The harness needs a shield over the right shoulder. It is there for looks and carries only itself, but it must not hold the arm down: the wearer lifts her upper arm to horizontal beneath it.

It mounts on top of a shoulder strap that is 25 mm wide on the chest and 40 mm over the shoulder. Going up from the chest, the strap's outer face turns 39° on an 82 mm radius, then 108° on a 44 mm radius over the top. Two fixing points take 2.9 mm posts with 8 mm heads: one on the chest at (0, 0), the other at (−127, −2) mm, measured in the shield's own flat, with x along the strap and minus y toward the arm. The arm's outer surface lies about 80 mm outboard of the strap, and the shield should reach past it. Ten a year, made to measure.

A rigid shell would need a hinge to let the arm rise. Leather 2 mm thick holds a curve when it is formed, and still gives when the arm pushes it, so that is the material. It is laser-cut flat and bent to the strap's two radii.

Both holes lie on the strap's line and nothing holds the outboard side, so the rising arm can lift that edge. It doesn't lift freely: the bend over the shoulder stiffens the leather, as it does a gutter, and the arm must flatten that curve before the edge folds up along the strap. How hard the shield then presses isn't worked out. At the fitting the wearer lifts her arm to horizontal beneath it, and if it holds the arm down, the leather is flexed soft along the strap's outboard edge until it gives.

In the flat the shield is about 162 × 150 mm. It reaches roughly 100 mm outboard of the posts, past the arm's surface, and about 48 mm inboard, so it hides the strap. The outboard side runs to a rounded point. The chest end narrows to a 21 mm radius round its post and leaves about 13 mm of leather beyond the hole's centre. A shallow notch shapes the rear edge.

The model, in build123d:

```python
"""Shoulder cap: the shield, as worn. The origin lies on the flesh side at the chest, with x down the strap and y toward the neck.
The chest post, which is (0, 0) in the brief, stands here at (4, -2)."""

from collections import namedtuple
from math import atan2, ceil, copysign, cos, degrees, hypot, radians, sin, tan, tau
from build123d import *

HIDE = 2
PUNCH = 3
BACK_LAND = (-25, 88, 470, 180, -5)
SHOULDER_LANDS = [BACK_LAND, (-80, 53, 581, -176, 38), (-121, -17, 573, -17, 31), (-139, -35, 484, -7, -7), (-156, 10, 340, -88, -11)]
SHOULDER_RADII = [100, 42, 80, 32]
CAP_OUTLINE = [(28, -1, 21), (-26, 35, 150), (-88, 48, 110), (-133, 41, 9), (-122, 17, 14), (-150, -5, 14), (-128, -35, 70), (-99, -79, 55), (-67, -109, 11)]
CAP_RIVETS = ((4, -2), (-123, -4))
UP = Vector(0, 0, 1)
Roll = namedtuple("Roll", "start way angle radius inner k length")


class Form:
    """How a flat piece of leather lies when it is worn: flat lands (planes of the flesh side, z toward the grain, x along the piece) joined by rolls.
    A radius is to the flesh side, and negative where the grain side is hollow. The base land is the XY plane of the pattern."""

    def __init__(self, lands, radii, thick, base=0):
        self.lands, self.radii, self.thick, self.base = lands, radii, thick, base
        self.place = Location(lands[base])
        frames, rolls = [lands[0]], []
        for here, there, radius in zip(lands, lands[1:], radii):
            side = 1 if radius > 0 else -1
            axis = here.z_dir.cross(there.z_dir)
            folded_back = axis.length < 1e-6  # such a fold starts at the land's origin
            axis = here.y_dir if folded_back else axis.normalized()
            axis *= side if axis.cross(here.z_dir).dot(here.x_dir) > 0 else -side
            way = axis.cross(here.z_dir) * side
            angle = atan2(here.z_dir.cross(there.z_dir).dot(axis), here.z_dir.dot(there.z_dir)) % tau
            centre = here.origin - here.z_dir * radius
            if not folded_back:
                centre += way * (((there.origin - centre).dot(there.z_dir) - radius) / way.dot(there.z_dir))
            inner = radius if radius > 0 else -radius - thick
            k = 0.38 if inner <= thick else 0.43 if inner <= 3 * thick else 0.5
            length = angle * (inner + k * thick)
            rolls.append((centre + here.z_dir * radius, way, angle, radius, inner, k, length))
            hinge, last = Axis((0, 0, 0), axis), frames[-1]
            origin = centre + (last.origin - way * length - centre).rotate(hinge, degrees(angle))
            frames.append(Plane(origin, last.x_dir.rotate(hinge, degrees(angle)), there.z_dir))
        shift = Location(frames[base]).inverse() * self.place
        self.frames = [Plane(Location(frame) * shift) for frame in frames]
        self.rolls = [Roll(f.to_local_coords(start), f.to_local_coords(f.origin + way), *rest) for f, (start, way, *rest) in zip(self.frames, rolls)]

    def layer(self, first, last, lift):
        """Lands and radii of a layer that lies this far above the flesh side, from one land to another."""
        return [land.offset(lift) for land in self.lands[first:last + 1]], [radius + lift for radius in self.radii[first:last]]

    def at(self, x, y, lift=0):
        """The place of the pattern's point x, y, this far above the flesh side."""
        point = Vector(x, y)
        for frame, roll in zip(self.frames, self.rolls):
            run = (point - roll.start).dot(roll.way)
            if run < roll.length:
                run = max(run, 0)
                turn = copysign(degrees(roll.angle) * run / roll.length, roll.radius)
                hub = Location(point - roll.way * run - UP * roll.radius, UP.cross(roll.way), turn)
                return Location(frame) * hub * Pos(0, 0, roll.radius + lift)
        return Location(self.frames[-1]) * Pos(x, y, lift)

    def under(self, place):
        """The pattern's x, y that lies under or over a place."""
        found = []
        for frame, roll in zip(self.frames, [*self.rolls, None]):
            p = frame.to_local_coords(place.position)
            found.append((p.X, p.Y))
            if roll:
                run = (p - roll.start).dot(roll.way)
                turned = atan2(run, (p.Z + roll.radius) * copysign(1, roll.radius)) % tau
                p += roll.way * (turned / roll.angle * roll.length - run)
                found.append((p.X, p.Y))
        miss = lambda seen: 100 * hypot(seen.origin.X, seen.origin.Y) + abs(seen.origin.Z) + 20 * (1 - abs(seen.z_dir.Z))
        return min(found, key=lambda xy: miss(Plane(self.at(*xy).inverse() * place)))

    def curled(self, face, roll):
        """The solid of a part of the pattern that lies in one roll, in the frame of the land before it."""
        runs = [(Vector(v) - roll.start).dot(roll.way) for v in face.vertices()]
        middle, rate = (min(runs) + max(runs)) / 2, roll.angle / roll.length
        along, normal = UP.cross(roll.way), UP * copysign(1, roll.radius)
        out = roll.way * sin(rate * middle) + normal * cos(rate * middle)
        onward = roll.way * cos(rate * middle) - normal * sin(rate * middle)
        centre = roll.start - UP * roll.radius

        def cast(reach):
            def seen(p):
                p -= roll.start
                return centre + along * p.dot(along) + (out + onward * tan(rate * (p.dot(roll.way) - middle))) * reach

            steps, edges = [k / 10 for k in range(11)], []
            for e in face.outer_wire().order_edges():
                square = e.geom_type == GeomType.LINE and min(abs((e % 0).dot(along)), abs((e % 0).dot(roll.way))) < 1e-7
                edges.append(Edge.make_line(seen(e @ 0), seen(e @ 1)) if square else Edge.make_spline([seen(e @ s) for s in steps], parameters=steps))
            return Wire(edges)

        hub = Plane(centre + along * ((face.center() - roll.start).dot(along) - 300), -out, along)
        tube = Solid.make_cylinder(roll.inner + self.thick, 600, hub) - Solid.make_cylinder(roll.inner, 600, hub)
        return tube & Solid.make_loft([cast(0.6 * roll.inner), cast(roll.inner + self.thick + 1)], ruled=True)

    def rolled(self, pattern):
        """The pattern as a solid on this form, about the base land. Round holes are punched square to the leather."""
        face = pattern.faces()[0]
        holes = [w.edge() for w in face.inner_wires() if len(w.edges()) == 1]
        rest, parts = [Face(face.outer_wire(), [w for w in face.inner_wires() if len(w.edges()) > 1])], []

        def cut_off(roll, run):
            plane = Plane(roll.start + roll.way * run, z_dir=roll.way)
            faces = [f for whole in rest for f in Compound(whole.split(plane, Keep.ALL)).faces()]
            rest[:] = [f for f in faces if plane.to_local_coords(f.center()).Z > 0]
            return [f for f in faces if plane.to_local_coords(f.center()).Z <= 0]

        for frame, roll in zip(self.frames, self.rolls):
            parts += [Location(frame) * Solid.extrude(f, UP * self.thick) for f in cut_off(roll, 0)]
            steps = ceil(degrees(roll.angle) / 100)
            for k in range(steps):
                parts += [Location(frame) * self.curled(f, roll) for f in cut_off(roll, roll.length * (k + 1) / steps)]
        parts += [Location(self.frames[-1]) * Solid.extrude(f, UP * self.thick) for f in rest]
        whole = parts[0].fuse(*parts[1:], glue=True, tol=1e-4) if parts[1:] else parts[0]
        punches = [Solid.make_cylinder(e.radius, self.thick + 2, Plane(self.at(e.arc_center.X, e.arc_center.Y, -1))) for e in holes]
        return (whole.cut(*punches) if punches else whole).transform_shape(Plane(self.place).forward_transform)


def facing(bearing, rise=0):
    """A direction: bearing from the wearer's front toward her left, rise above the horizontal."""
    b, r = radians(bearing), radians(rise)
    return Vector(sin(b) * cos(r), -cos(b) * cos(r), sin(r))


def path_lands(rows):
    """Lands along a strap's middle, from rows of x, y, z, bearing and rise of the grain side."""
    points, lands = [Vector(row[:3]) for row in rows], []
    for k, row in enumerate(rows):
        normal, run = facing(*row[3:]), points[min(k + 1, len(rows) - 1)] - points[max(k - 1, 0)]
        lands.append(Plane(points[k], run - normal * run.dot(normal), normal))
    return lands


RIGHT_STRAP = Form(path_lands(SHOULDER_LANDS), SHOULDER_RADII, HIDE, base=3)
CAP = Form(*RIGHT_STRAP.layer(1, 3, HIDE), HIDE, base=2)
CAP_SET = [CAP.at(x, y, HIDE) for x, y in CAP_RIVETS]


def outline(corners):
    """A face from corners x, y and radius."""
    with BuildSketch() as shape:
        with BuildLine():
            FilletPolyline(*[corner[:2] for corner in corners], radius=[corner[2] for corner in corners], close=True)
        make_face()
    return shape.sketch


def pattern(form, corners, holes=(), windows=()):
    """A flat pattern: its outline, less windows and holes. holes: pairs of a diameter and places on the form."""
    with BuildSketch() as flat:
        add(outline(corners))
        for window in windows:
            add(outline(window), mode=Mode.SUBTRACT)
        for diameter, places in holes:
            with Locations(*[form.under(place) for place in places]):
                Circle(diameter / 2, mode=Mode.SUBTRACT)
    return flat.sketch


def shoulder_cap_pattern():
    return pattern(CAP, CAP_OUTLINE, [(PUNCH, CAP_SET)])


form = CAP
flat = shoulder_cap_pattern()

with BuildPart() as piece:
    add(form.rolled(flat))

result = piece.part
```
